Job: a front window that hides an LED panel of 320 × 160 mm until it lights up, and lets its picture through in daylight. It belongs to an outdoor robot's face.

The opening in the 3 mm ASA nose is 434 × 248 mm with R42 corners, seen from straight ahead, and its edges are cut level from front to back; its centre is the datum. The face leans back 5°. It is crowned at R2000, and turns into R105 corners from about 185 mm each side. The outside should be flush. A 4 mm square rubber cord will be pressed into the seam, and foam tape behind the edge bonds the window to a frame.

Four M4 screws pass through into posts on an aluminium carrier, at x = ±185, 46 below and 97 above the centre. A camera with a 16 mm barrel looks out on the centre line, 83 above.

Stones and hands will hit it, from −30 to +55 °C. We build 800 a year.

Polycarbonate stays tough at −30 °C, and a smoked grade hides the panel while its light still comes through. The sheet is 3 mm thick, like the nose, so both lie flush on the same tape.

The ends wrap into the R105 corners and lie about 15 mm behind the middle. A flat sheet would not follow that, so the window is thermoformed and then routed to its outline.

The outline is 427.2 × 241.2 mm with R38.6 corners, seen from straight ahead and centred on the opening. Its edge is cut level, like the opening's. This leaves a seam of 3.4 mm all round, which squeezes the 4 mm cord by 0.6 mm. Cut square to the leaning face, the same outline leaves 3.4 to 4.4 mm above and below at best, and the cord lies up to 0.4 mm loose there.

The screw holes are 5.5 mm. Between 20 and −30 °C polycarbonate shrinks about 0.045 mm per metre and kelvin more than the aluminium carrier. At the farthest screw, 209 mm from the centre, that makes 0.47 mm, and the hole gives 0.75. The camera's hole is 17 mm, which leaves 0.5 mm round the barrel.

CAD program (CadQuery, mm):

```python
"""Window, where it stands in the robot: z = 0 is the ground, the face looks to -y, and the centre of the nose's opening lies at x = 0, y = -430.3, z = 484."""

import math
import cadquery as cq

HALF, FLOOR, ROOF, WALL = 281, 270, 652, 3
FACE_Y, LEAN, CROWN, TAIL_Y = -449, 5, 2000, 420
R_NOSE = 105
WINDOW_W, WINDOW_H, WINDOW_Z, WINDOW_R = 434, 248, 484, 42
WINDOW_SEAM = 3.4
FACE_SCREW_X = 185
FACE_SCREW_Z = (438, 581)
DRAFT = 1.1
NOSE_REST = -302
FACE_CAMERA_Z = 567
LENS_D = 16


def sin(degrees):
    return math.sin(math.radians(degrees))


def cos(degrees):
    return math.cos(math.radians(degrees))


def face_plane(z):
    """The leaning plane that touches the middle of the face at height z."""
    return cq.Plane((0, FACE_Y + (z - FLOOR) * sin(LEAN) / cos(LEAN), z), (1, 0, 0), (0, -cos(LEAN), sin(LEAN)))


def snout(inset=0):
    """The white body around the window as one solid, or the room that lies inset inside it. The sides taper from NOSE_REST."""
    y0, y1 = FACE_Y - 50, TAIL_Y - inset
    x0, x1 = (HALF - inset - (NOSE_REST - y) * sin(DRAFT) for y in (y0, y1))
    crown = (
        cq.Workplane(cq.Plane((0, FACE_Y, FLOOR), (1, 0, 0), (0, sin(LEAN), cos(LEAN))))
        .center(0, CROWN)
        .circle(CROWN - inset)
        .extrude(ROOF, both=True)
    )
    return (
        cq.Workplane("XY", origin=(0, 0, FLOOR))
        .polyline([(-x0, y0), (x0, y0), (x1, y1), (-x1, y1)])
        .close()
        .extrude(ROOF - FLOOR)
        .intersect(crown)
        .edges()
        .filter(lambda e: e.BoundingBox().zlen > 300 and e.Center().y < -380)
        .fillet(R_NOSE - inset)
    )


FACE = face_plane(WINDOW_Z + 0.5)
FACE_CAMERA = (0, (FACE_CAMERA_Z - FACE.origin.z) / cos(LEAN))


def face_screws(middle):
    """The window's screws, in the leaning plane whose origin lies at the height middle."""
    return [(s * FACE_SCREW_X, (z - middle) / cos(LEAN)) for s in (-1, 1) for z in FACE_SCREW_Z]


WINDOW_HOLE = 5.5
grow = -WINDOW_SEAM
front = 0
back = WALL
hole = WINDOW_HOLE

# cut level, like the nose's opening, so that the seam is even
sheet = (
    cq.Workplane("XZ", origin=(0, -380, WINDOW_Z))
    .rect(WINDOW_W + 2 * grow, WINDOW_H + 2 * grow)
    .extrude(100)
    .edges("|Y")
    .fillet(WINDOW_R + grow)
    .intersect(snout(front))
    .cut(snout(back))
)

lens = cq.Workplane(FACE).workplane(offset=1).pushPoints([FACE_CAMERA]).circle((LENS_D + 1) / 2).extrude(-20)
screws = cq.Workplane(FACE).pushPoints(face_screws(FACE.origin.z)).circle(hole / 2).extrude(-20)

result = sheet.cut(lens).cut(screws)
```
